- Keeps a fixing screw from touching the live frame it passes through; up to 113 V.
- Datum: the frame's outer face, where the screw goes in.
- Frame: wall 16 mm thick with an 8 mm hole.
- In front of the wall, and live too: a block of the frame, 28 mm high and 6 mm from the axis of one of the four screws, and the feed roll, whose rim runs 7 mm from the axis of each.
- Behind the wall: an insulating plate 6 mm thick, also with an 8 mm hole, then the gear head, which must not become live, with an M5 thread.
- Screw: M5, with a washer 10 mm across and 1 mm thick under its head. Both touch the gear head through the thread.
- The screw clamps gear head, plate and frame together.
- Side load about 45 N.
- Fine metal dust settles on everything.
- Four for each feeder, 4,000 a year.

The screw touches the gear head and the frame is live, so both hole and washer need covering. A collared bush does both.

The sleeve is 7.9 mm outside for the 8 mm hole and 5.2 mm inside for the M5, which leaves a 1.35 mm wall. It is 20 mm long. It therefore passes the 16 mm wall and enters the plate by 4 mm, so there is no straight gap for dust at the joint. It ends 2 mm short of the gear head, and the clamping force goes through the collar and not down the sleeve.

The collar is 2 mm thick and 11.5 mm across. It stands 0.75 mm past the washer all round, so the path over its chamfered edge to the frame is about 2.6 mm. The feed roll's rim passes the washer at 2 mm through open air, which 113 V does not jump.

At one screw of the four, the frame's block would undo this. At 6 mm from the axis it is only 1 mm from the washer and 0.25 mm from the collar, and metal dust can bridge that and make the gear head live. The frame's designer is therefore asked to cut the block back to 8 mm from that screw's axis before the feeder is built, with a 16 mm counterbore, 28 mm deep, down to the wall's face. The washer is then 3 mm from the block, which is more than the path over the collar, and the same bush serves all four screws.

Phenolic laminate creeps little, but the washer presses it onto the frame only between the 8 mm hole and its own 10 mm edge, on 28 mm². At an M5's usual 5.5 N m, or about 5.5 kN, that is some 195 MPa, which can crush the collar. The screws are therefore set to 1.5 N m, with medium threadlocker. That gives about 1.5 kN and 53 MPa, and at a friction of 0.15 it still holds 225 N against the side load of 45 N. The bushes are turned from rod, with small chamfers to lead them in.

The model, in FreeCAD:

```python
"""Gear head bush."""

import FreeCAD as App
import Part
from FreeCAD import Vector

BUSH_COLLAR = 2
FEED_WALL, GEAR_BUSH_D = 16, 8

edge = 0.3
start = -FEED_WALL - 4

shank = Part.makeCylinder((GEAR_BUSH_D - 0.1) / 2, -start, Vector(0, 0, start))
shank = shank.makeChamfer(edge, [e for e in shank.Edges if e.BoundBox.ZMax < start + 0.01])

collar = Part.makeCylinder(11.5 / 2, BUSH_COLLAR)
collar = collar.makeChamfer(edge, [e for e in collar.Edges if isinstance(e.Curve, Part.Circle)])

bore = Part.makeCylinder(5.2 / 2, BUSH_COLLAR - start + 2, Vector(0, 0, start - 1))

result = shank.fuse(collar).cut(bore).removeSplitter()
Part.show(result)
```
